On a robot's upper arm, a bracket holds a 25 mm cable conduit beside the tube. This part goes round the other side and ties the bracket on.

- The arm's tube is painted aluminium, 70 mm across. Measured from the lower edge of the bracket's collar, it is straight for 33 mm, then flares to 84 mm at 44 mm.
- The bracket's collar is 93 mm across and 44 mm high. It ends 0.5 mm short of the tube's middle plane.
- Four 2.9 × 13 mm tapping screws come through the bracket, 41.5 mm to either side of the tube's axis, at heights of 11 and 29 mm. Their heads bear 3 mm from the middle plane.
- The conduit tugs in all directions as the arm moves, and the joint must not slip or work loose.
- No drilling of the tube. 600 a year.

The grip must come from the screws, so the strap too stops 0.5 mm short of the middle plane. The 1 mm gap between the halves lets them pull down on the tube before they meet.

Glass-filled nylon holds tapping screws well and creeps little under their pull. Each screw enters 9.5 mm of a boss with a 2.3 mm hole, so no nuts or inserts are needed.

A solid half collar would be over 11 mm thick and would sink as it cools. Instead, a 2.5 mm outer wall carries an end wall at each edge and a 1.6 mm rib in the middle, with pockets between them open to the tube. The bosses join the outer wall.

From 35 mm up, the bore opens to 85 mm, so the upper end clears the flare.

All pockets and screw holes face the split and have draft toward it. The mould therefore parts on that plane and needs no slides.

CAD program (FreeCAD, mm):

```python
"""Clamp strap."""

from math import radians, tan
import FreeCAD as App
import Part
from FreeCAD import Vector

SKIRT_DRAFT = 0.6
UPPER_TUBE = 70
HOLDER_WALL = 2.5
MOULD_DRAFT = 1
CLAMP_D = 93
CLAMP_LENGTH = 44
CLAMP_GAP = 1
CLAMP_SCREWS, CLAMP_EYE = (83, 18), 36
HOLDER_FILLET = HOLDER_WALL / 2  # in the corners between walls
STRAP_BOSS = 6


def corners(width, height):
    return [(x * width / 2, y * height / 2) for x, y in ((1, 1), (-1, 1), (-1, -1), (1, -1))]


def polygon(*points):
    return Part.Face(Part.makePolygon([Vector(*p) for p in points + points[:1]]))


def cylinder(d, low, high):
    """An upright cylinder with its seam on the -X side."""
    return Part.makeCylinder(d / 2, high - low, Vector(0, 0, low)).rotated(Vector(0, 0, 0), Vector(0, 0, 1), 180)


def notch(width, height, angle):
    """A round-ended notch that is open toward +X and widens upward."""
    top = width / 2 + height * tan(radians(angle))
    room = polygon((0, -width / 2, 0), (0, width / 2, 0), (0, top, height), (0, -top, height)).extrude(Vector(width + 6, 0, 0))
    end = Part.makeCone(width / 2, top, height, Vector(0, 0, 0), Vector(0, 0, 1), 180)
    end = end.rotated(Vector(0, 0, 0), Vector(0, 0, 1), 90)
    return room.fuse(end).removeSplitter()


CLAMP_POINTS = [(y, z + CLAMP_EYE / 2 + 2) for y, z in corners(*CLAMP_SCREWS)]


def clamp_screw_places(x):
    """On the screws' axes, each with its own X away from the tube."""
    return [
        App.Placement(Vector(x, y, z), App.Rotation(Vector(0, y, 0), Vector(0, 0, y), Vector(1, 0, 0), "ZXY"))
        for y, z in CLAMP_POINTS
    ]


def drafted_slice(low, high, angle=SKIRT_DRAFT):
    """What lies between two levels at the clamp's split, narrowing toward +X."""
    lean = 2 * CLAMP_D * tan(radians(angle))
    wedge = polygon(
        (CLAMP_GAP / 2, -CLAMP_D, low),
        (2 * CLAMP_D, -CLAMP_D, low + lean),
        (2 * CLAMP_D, -CLAMP_D, high - lean),
        (CLAMP_GAP / 2, -CLAMP_D, high),
    )
    return wedge.extrude(Vector(0, 2 * CLAMP_D, 0))


def clamp_outside():
    """Half a collar on the +X side."""
    outside = drafted_slice(0, CLAMP_LENGTH).common(cylinder(CLAMP_D, -1, CLAMP_LENGTH + 1)).removeSplitter()
    return outside.makeFillet(1.5, [e for e in outside.Edges if isinstance(e.Curve, Part.Ellipse)])


def clamp_bore():
    """It opens out for the link's flare."""
    flare, low, high = UPPER_TUBE + 15, -CLAMP_LENGTH, 2 * CLAMP_LENGTH
    half = polygon(
        (0, 0, low),
        (-UPPER_TUBE / 2, 0, low),
        (-UPPER_TUBE / 2, 0, CLAMP_LENGTH - 9),
        (-flare / 2, 0, CLAMP_LENGTH - 4),
        (-flare / 2, 0, high),
        (0, 0, high),
    )
    return half.revolve(Vector(0, 0, 0), Vector(0, 0, 1), 360)


def clamp_pockets():
    """The pockets between the ribs; each screw's boss joins the wall over its whole width."""
    middle = CLAMP_EYE / 2 + 2
    levels = ((HOLDER_WALL, middle - 0.8), (middle + 0.8, CLAMP_LENGTH - HOLDER_WALL))
    boss = notch(STRAP_BOSS, 32, MOULD_DRAFT)
    bosses = [boss.transformed(place.toMatrix()) for place in clamp_screw_places(CLAMP_GAP / 2)]
    pockets = []
    for low, high in levels:
        room = drafted_slice(low, high).common(cylinder(CLAMP_D - 2 * HOLDER_WALL, 0, CLAMP_LENGTH))
        room = room.cut(bosses).removeSplitter()
        wall = [face for face in room.Faces if isinstance(face.Surface, Part.Cylinder)]
        edges = [edge for face in wall for edge in face.Edges if edge.CenterOfMass.x > CLAMP_GAP]
        pockets.append(room.makeFillet(HOLDER_FILLET, edges))
    return pockets


def screw_holes(d, depth):
    """Moulded holes that narrow away from the clamp's split."""
    end = d / 2 - depth * tan(radians(SKIRT_DRAFT))
    return [Part.makeCone(d / 2, end, depth, Vector(CLAMP_GAP / 2, y, z), Vector(1, 0, 0)) for y, z in CLAMP_POINTS]


part = clamp_outside()
for pocket in clamp_pockets():
    part = part.cut(pocket)
part = part.cut(clamp_bore())
part = part.cut(screw_holes(2.3, 15.5))

result = part.removeSplitter()
Part.show(result)
```
